- A button that slides on the face of a glass pane and so keeps a sealing nozzle at the right depth.
- Held by an M4 x 10 screw through a 3 mm steel tab. The tab's near face is 18 mm from the glass.
- The screw's axis runs 9 mm in from the pane's edge. The button must stay wholly on the glass, and it slides on over that edge.
- Pressed on with 20 N at up to 0.5 m/s.
- It mustn't scratch glass. Dust and traces of sealant are about.
- 200 a year, plus spares.

Metal would mark the pane, so the button is acetal: it slides dry, is softer than glass and turns cleanly. At this number a bar lathe beats a mould.

The tab fixes the length at 18 mm. A diameter of 12 mm keeps it 3 mm inside the pane's edge. Both ends have a 2 mm chamfer; the one at the glass lets the button ride up over the edge instead of catching. It leaves a face 8 mm across, so 20 N presses with 20 / 50 = 0.4 MPa. At 0.5 m/s that is hard work for dry acetal, so I treat the lip as a wearing part and leave its life to a test.

The M4 thread is 9 mm deep. The screw uses 7 mm of it, and the thread stays well away from the worn end.

The model, in FreeCAD:

```python
"""Lip."""

import FreeCAD as App
import Part
from FreeCAD import Vector

Z = Vector(0, 0, 1)
LIP = (12, 18)
LIP_EDGE = 2
THREAD_PITCH = {4: 0.7, 5: 0.8, 6: 1, 8: 1.25, 10: 1.5, 12: 1.75, 16: 2, 20: 2.5, 24: 1.5}


def taps(shape, d, points, way, depth):
    """Blind threads, drilled two pitches deeper."""
    pitch = THREAD_PITCH[d]
    core, deep = d - pitch, depth + 2 * pitch
    for p in points:
        shape = shape.cut(Part.makeCylinder(d / 2, depth, p, way))
        shape = shape.cut(Part.makeCylinder(core / 2, deep, p, way))
        shape = shape.cut(Part.makeCone(core / 2, 0, 0.3 * core, p + way * deep, way))
    return shape


d, length = LIP
part = Part.makeCylinder(d / 2, length)
part = part.makeChamfer(LIP_EDGE, [e for e in part.Edges if isinstance(e.Curve, Part.Circle)])
part = taps(part, 4, [Vector(0, 0, length)], Z * -1, 9)

result = part
Part.show(result)
```
